An idler gear turns on a fixed pin in an oil-filled gear case. Its two roller bearings need a distance piece at each end, between the bearing's inner ring and the wall.

- Pin: 40 mm diameter.
- Gap from inner ring to wall: 5 mm at both ends.
- The idler must keep a little end play, so that closing the case never clamps it.
- The bearing's outer ring turns; its inside begins at 68 mm diameter.
- The wall's smaller seat is 66 mm across.
- Spur teeth: no steady thrust, only location.
- 480 a year.

With spur teeth there is no steady thrust, so a plain ring of C45, turned and parted from tube, is enough.

It is 4.8 mm thick in the 5 mm gap. That leaves 0.2 mm at each end, 0.4 mm in all, for the idler to float. The bore of 40.2 mm slips over the pin with 0.2 mm to spare. The gap is the same at both ends, so one washer serves for either.

The outside is 52 mm. This leaves a ring 5.9 mm wide, with a flat face of 4.9 mm between its broken edges to stand against the fixed inner ring, and it stays 8 mm clear of the turning outer ring all round. All four edges are broken by 0.5 mm. The ring is symmetrical, so it cannot be fitted the wrong way round.

CAD program (CadQuery, mm):

```python
"""Idler washer."""

import cadquery as cq

GEAR_Z = 45
COVER_BOSS_Z = 40
IDLER_PLAY = 0.2  # at each end
OUTER = 52
INNER = 40.2
EDGE = 0.5

# a plain ring with its four edges broken
result = (
    cq.Workplane("XY")
    .circle(OUTER / 2)
    .circle(INNER / 2)
    .extrude(GEAR_Z - COVER_BOSS_Z - IDLER_PLAY)
    .edges("%CIRCLE")
    .chamfer(EDGE)
)
```
